This is the front centre cover of a robotic mower's shell, seen from above and out in sun and rain all season. With the origin on the ground under the rear axle's middle and the nose toward −y, its skin follows the shell: z 147, 205 and 253 mm on the centre line at y −480, −400 and −300, and 13 to 17 mm lower at x ±140. It fills a recess from y −481 back to a seam at y −299 that bows forward on a 650 mm radius, with half widths of 99 mm at y −443 and 129 mm at y −286, and with even 0.6 mm gaps to its neighbours. The deck lies 2.9 mm under the skin, with 10.5 mm wells at x ±55, y −456 and x ±108, y −306 for fixing from below; their floors stand at z 147 and 224, 2.5 mm thick with 3.9 mm holes. Between y −387 and −308 the deck is open over x ±88, and a notch 24 mm wide runs on forward to y −403. There a light guide, 3.3 to 3.7 mm wide and 32.5 mm long, shows at y −379; its flange behind the panel is 10 × 39 mm. The only load is a hand leaning on it; 10,000 a year.

Colour that lasts outdoors without paint points to ASA, moulded in its final colour. The panel is 2.6 mm thick, which leaves 0.3 mm over the deck: enough for scatter, while a leaning hand still finds support soon wherever the deck lies under it. Over the deck's opening, 176 × 79 mm, the panel carries the hand alone. Taken as a flat plate that rests on the opening's edges, it sees about 31 MPa and sags 6 mm under 200 N on a patch 40 mm across. ASA yields at about 45 MPa, so it springs back where it is whole. But the light slot ends 15 mm from the opening's middle, under the same hand, and its corners gather stress that this sum leaves out; only the bonded guide bridges the slot. The deck's free edge ahead of the opening gives too, so press a first moulding, with its guide bonded in, over that edge and at the slot's rear end with 200 N.

No fixing may show, so four bosses reach 14 mm down into the deck's wells and take 3.5 mm thread-forming screws from below. A boss is 7.4 mm across at its foot, in a 10.5 mm well, so the well never decides where the panel sits sideways; its floor sets the height. The screws pass through 3.9 mm holes, which leave 0.2 mm each way to even out the gaps before they are tightened. The boss walls thicken from 2.3 mm at the foot to 2.5 at the panel, 97% of its 2.6 where about 60% is usual; on a plain panel, and with a solid end above each hole, they could draw sink marks into the skin. Walls of 60% would leave a boss under 6 mm across, where a 3.5 mm screw wants about 7. So a groove about 1.5 mm wide and 0.8 mm deep is cored into the panel round each boss, and the holes run on to the same depth, which leaves 1.8 mm of skin over both. The holes' ends follow the skin's slope, so their core pins are keyed against turning. The walls are still thick for this panel, so look for marks on the first mouldings.

The front and side edges lean by 1.2 degrees to leave the mould. The gate sits on the front edge, where the seam hides its scar. The light slot is cut to 4 × 33 mm with small corner radii, and the guide is bonded in from behind.

CAD program (CadQuery, mm):

```python
"""Bonnet."""

import math
import cadquery as cq

DOME = [(-560, 70, 14, 10), (-480, 147, 17, 18), (-400, 205, 13, 42), (-300, 253, 16, 50), (-200, 282, 13, 50),
        (-100, 296, 9, 45), (0, 299, 8, 32), (100, 277, 9, 28), (220, 196, 10, 26)]
STRIPE_X, FLANK_X = 140, 240
HUMP = [(-230, 70), (-190, 132), (-150, 197), (-120, 233), (-85, 254), (-30, 266), (20, 266), (70, 251), (120, 214), (170, 150), (220, 70)]
HUMP_X, HUMP_CAMBER, VALLEY = 250, 30, 7
CENTRE = [(0, -481), (35, -480), (64, -475), (85, -462), (99, -443), (115, -377), (129, -286), (139, -195), (144, -104), (146, 0), (145, 80), (140, 190)]
PANEL = 2.6
SEAM = 0.6
LEAN = 1.2  # draft of the panels' edges


def spline(table):
    """A natural cubic spline through rows (t, a, b, ...): gives [a, b, ...] at any t."""
    ts, n = [r[0] for r in table], len(table)
    h = [b - a for a, b in zip(ts, ts[1:])]
    columns = []
    for v in list(zip(*table))[1:]:
        c, d, m = [0] * n, [0] * n, [0] * n
        for i in range(1, n - 1):
            pivot = 2 * (h[i - 1] + h[i]) - h[i - 1] * c[i - 1]
            c[i] = h[i] / pivot
            d[i] = (6 * ((v[i + 1] - v[i]) / h[i] - (v[i] - v[i - 1]) / h[i - 1]) - h[i - 1] * d[i - 1]) / pivot
        for i in range(n - 2, 0, -1):
            m[i] = d[i] - c[i] * m[i + 1]
        columns.append((v, m))

    def at(t):
        i = sum(knot <= t for knot in ts[1:-1])
        a, b = (ts[i + 1] - t) / h[i], (t - ts[i]) / h[i]
        return [a * v[i] + b * v[i + 1] + ((a**3 - a) * m[i] + (b**3 - b) * m[i + 1]) * h[i] ** 2 / 6 for v, m in columns]
    return at


def ramp(v, blend):
    """max(v, 0) with a rounded knee."""
    return v if v > 30 * blend else blend * math.log1p(math.exp(v / blend))


def steps(a, b, n):
    return [a + (b - a) * k / n for k in range(n + 1)]


dome_at, hump_at = spline(DOME), spline(HUMP)


def top(x, y):
    """Height of the upper skin."""
    x = abs(x)
    crown, fall, flank = dome_at(y)
    dome = crown - fall * (x / STRIPE_X) ** 2 - flank * (ramp(x - STRIPE_X, 8) / (FLANK_X - STRIPE_X)) ** 1.7
    hump = hump_at(y)[0] + HUMP_CAMBER * (1 - (x / HUMP_X) ** 2)
    t = min(max((x - STRIPE_X) / 80, 0), 1)
    return dome + t**3 * (10 - 15 * t + 6 * t * t) * ramp(hump - dome, VALLEY)


def top_normal(x, y):
    return cq.Vector(top(x - 0.5, y) - top(x + 0.5, y), top(x, y - 0.5) - top(x, y + 0.5), 1).normalized()


def under(x, y, depth):
    """Height of the face that lies depth under the upper skin."""
    u, v = x, y
    for _ in range(5):
        n = top_normal(u, v)
        u, v = x + depth * n.x, y + depth * n.y
    return top(u, v) - depth * n.z


def slope(degrees):
    return math.tan(math.radians(degrees))


def both(points):
    """The points, and their mirror images on the other side."""
    return [(side * x, y) for x, y in points for side in (1, -1)]


def turned(at, *points):
    """A profile of (radius, z), revolved about the vertical through at."""
    return cq.Workplane("XZ", origin=(*at, 0)).polyline(points).close().revolve(360, (0, 0, 0), (0, 1, 0))


def dome(depth, x0=-170, x1=170, y0=-500, y1=200, step=20):
    """All that lies more than depth under the upper skin."""
    xs, ys = steps(x0, x1, round((x1 - x0) / step)), steps(y0, y1, round((y1 - y0) / step))
    rows = []
    for y in ys:
        points = [cq.Vector(x, y, under(x, y, depth)) for x in xs]
        corners = [points[-1], cq.Vector(x1, y, 0), cq.Vector(x0, y, 0), points[0]]
        rows.append(cq.Wire.assembleEdges([cq.Edge.makeSpline(points, parameters=xs), *(cq.Edge.makeLine(a, b) for a, b in zip(corners, corners[1:]))]))
    return cq.Workplane(obj=cq.Solid.makeLoft(rows))


def smooth(points, parts=3):
    """More points on the spline through these."""
    run = [0]
    for a, b in zip(points, points[1:]):
        run.append(run[-1] + math.dist(a, b) ** 0.6)
    at = spline([(t, *p) for t, p in zip(run, points)])
    return [tuple(at(t)) for a, b in zip(run, run[1:]) for t in steps(a, b, parts)[:-1]] + [points[-1]]


def way(at, t):
    """The direction of a spline at t."""
    return (cq.Vector(*at(t + 0.01)) - cq.Vector(*at(t - 0.01))) * (1 / 0.02)


def fence(line, lean):
    """What a line in plan encloses on its left; its wall meets the skin at the line and leans inward by lean as it rises."""
    run = [0]
    for a, b in zip(line, line[1:]):
        run.append(run[-1] + math.dist(a, b))
    plan = spline([(t, *p) for t, p in zip(run, line)])
    breaks = [round(k) for k in steps(0, len(line) - 1, len(line) // 10)]
    wires = []
    for z in (90, 320):
        points = [cq.Vector(*p, z) + way(plan, t).normalized().cross(cq.Vector(0, 0, 1)) * ((top(*p) - z) * slope(lean)) for t, p in zip(run, line)]
        curve = spline([(t, *p.toTuple()) for t, p in zip(run, points)])
        edges = [cq.Edge.makeSpline(points[a:b + 1], tangents=[way(curve, run[a]), way(curve, run[b])], parameters=run[a:b + 1], scale=False) for a, b in zip(breaks, breaks[1:])]
        wires.append(cq.Wire.assembleEdges([*edges, cq.Edge.makeLine(points[-1], points[0])]))
    return cq.Workplane(obj=cq.Solid.makeLoft(wires, True))


CENTRE_EDGE = smooth([(-x, y) for x, y in CENTRE[:0:-1]] + CENTRE)
BONNET_SEAM = -299
BONNET_BOW = 650  # the radius to which the bonnet's seam bows forward
LIGHT_Y, LIGHT_LENGTH, LIGHT_WIDTH = -379, 33, 4
BONNET_SCREWS = [(55, -456), (108, -306)]
BOSS_DROP = 14
ROOT_GROOVE = (11, 0.8)  # round each boss: across, and depth into the panel; it thins the boss's root against sink marks
BOSS = (7.4, 2.8)  # for a 3.5 screw: its boss and pilot hole


def seat_z(x, y):
    """Where a cover's boss stands in its cup."""
    return round(under(x, y, PANEL) - BOSS_DROP)


def boss(at, tip, root):
    """A screw boss with its pilot hole, which has a lead-in."""
    r, hole, depth = BOSS[0] / 2, BOSS[1] / 2, BOSS_DROP + 3
    return turned(
        at,
        (hole + 0.4, tip),
        (r, tip),
        (r + (root - tip) * slope(0.6), root),
        (0, root),
        (0, tip + depth),
        (hole + 0.04 - depth * slope(0.55), tip + depth),
        (hole + 0.04, tip + 0.5),
    )


def core_under(screws):
    """The room under a cover: all below its inner face and in the grooves round its bosses, less its bosses."""
    across, deep = ROOT_GROOVE
    core, groove_floor = dome(PANEL), dome(PANEL - deep)
    for p in screws:
        z0 = seat_z(*p)
        z1 = z0 + 24
        groove = turned(p, (0, z0), (across / 2, z0), (across / 2 - (z1 - z0) * slope(0.6), z1), (0, z1))
        # The grooves' floor also ends the bosses' holes
        core = core.union(groove_floor.intersect(groove)).cut(boss(p, z0, z1))
    return core


light_slot = (
    cq.Workplane("XY", origin=(0, LIGHT_Y, 180))
    .box(LIGHT_WIDTH, LIGHT_LENGTH, 70, centered=(True, True, False))
    .edges("|Z")
    .fillet(1.5)
)

# All behind the bonnet's seam
bonnet_seam = (
    cq.Workplane("XY", origin=(0, BONNET_SEAM + BONNET_BOW, 0))
    .circle(BONNET_BOW + SEAM / 2)
    .extrude(400)
)

panel = (
    dome(0)
    .intersect(fence(CENTRE_EDGE, LEAN))
    .cut(bonnet_seam)
    .cut(light_slot)
    .cut(core_under(both(BONNET_SCREWS)))
)

result = panel
```
